A stone saw's table tips up to 85 degrees on two hinges. Each needs a pin, so 240 a year.

- Fixed side: two lugs, each 25 mm thick with a 50 mm bore and a 37 mm gap between them. They are bored first and welded on afterwards, so expect slight misalignment.
- Moving side: a knuckle with a 50 mm bronze bush, 35 mm long over its collar, in the gap.
- Load: up to 77 kN across the pin, mostly level, if the table's rams stall. Movement is slow, a few tilts an hour.
- The bush must be greased from outside, with a standard M6 nipple.
- The pin must be secured endwise, yet come out for service from one side.
- Stone slurry all round.

Taken as a point load in the middle of 62 mm between lug centres, 77 kN gives 77 x 62 / 4 = 1,190 N m. On a pin of nearly 50 mm that is about 110 MPa, even with the grease hole on the loaded side. C45 carries this without hardening. Zinc plating slows rust on the head and the ends, but it soon rubs off in the bush. There the grease must keep water and grit out, so pump it in until clean grease shows at both ends of the bush.

The shank is turned to 49.75 mm. The 0.25 mm of play lets it enter two lugs that are not quite in line.

A 62 mm head, 8 mm thick, stops it on one side. The other end has an M12 thread for a screw and washer. The shank is 87.5 mm long, 0.5 mm more than lugs and gap, so the washer clamps the pin and never squeezes the lugs.

Grease enters through the head, runs down a 5 mm bore and leaves by a 4 mm cross hole at the middle of the gap, inside the bush.

CAD program (OpenSCAD, mm):

```openscad
// Hinge pin.

$fn = 96;
eps = 0.01;

PITCH = [[3, 0.5], [4, 0.7], [5, 0.8], [6, 1], [8, 1.25], [10, 1.5], [12, 1.75], [14, 2], [16, 2], [20, 2.5]];  // ISO coarse threads
LEAD_IN = 1;
HEAVY_PLATE = 30;
HINGE_PIN = 50;
LUG_THICK = 25;
HINGE_COLLAR = 5;
HINGE_GAP = HEAVY_PLATE + HINGE_COLLAR + 2;  // the end play takes up the scatter of two welded frames
LUG_PLAY = 0.25;  // of a pin in two lugs that are bored first and welded on a setting bar
GREASE_HOLE = 4;
NIPPLE_THREAD = 8;
PIN_HEAD = 8;

function pitch(size) = lookup(size, PITCH);

// Flat-ended hole that goes down from z = 0.
module drill(d, depth) {
    translate([0, 0, -depth])
        cylinder(d = d, h = depth + eps);
}

// Hole that ends in the drill's point.
module blind(d, depth) {
    rotate_extrude()
        polygon([[0, eps], [d / 2, eps], [d / 2, -depth], [0, -depth - 0.3 * d]]);
}

// Blind thread; the tap drill goes three pitches further.
module tap(size, depth) {
    core = size - pitch(size);
    deep = depth + 3 * pitch(size);
    rotate_extrude()
        polygon([
            [0, eps], [size / 2, eps], [size / 2, -depth],
            [core / 2, -depth], [core / 2, -deep], [0, -deep - 0.3 * core]
        ]);
}

function pin_length(gap) = gap + 2 * LUG_THICK + 0.5;

module headed_pin(d, gap) {
    long = pin_length(gap);
    shank = (d - LUG_PLAY) / 2;
    head = d / 2 + 6;
    difference() {
        rotate_extrude()
            polygon([
                [0, -long],
                [shank - LEAD_IN, -long], [shank, -long + LEAD_IN],
                [shank, 0],
                [head, 0],
                [head, PIN_HEAD - LEAD_IN], [head - LEAD_IN, PIN_HEAD],
                [0, PIN_HEAD]
            ]);
        translate([0, 0, -long])
            rotate([180, 0, 0])
                tap(12, 26);
    }
}

function grease_z(gap) = -LUG_THICK - gap / 2;

d = HINGE_PIN;
gap = HINGE_GAP;

difference() {
    headed_pin(d, gap);
    translate([0, 0, PIN_HEAD]) {
        drill(6, NIPPLE_THREAD);
        blind(6 - pitch(6), PIN_HEAD - grease_z(gap) + GREASE_HOLE);
    }
    translate([0, d / 2, grease_z(gap)])
        rotate([-90, 0, 0])
            drill(GREASE_HOLE, d / 2);
}
```
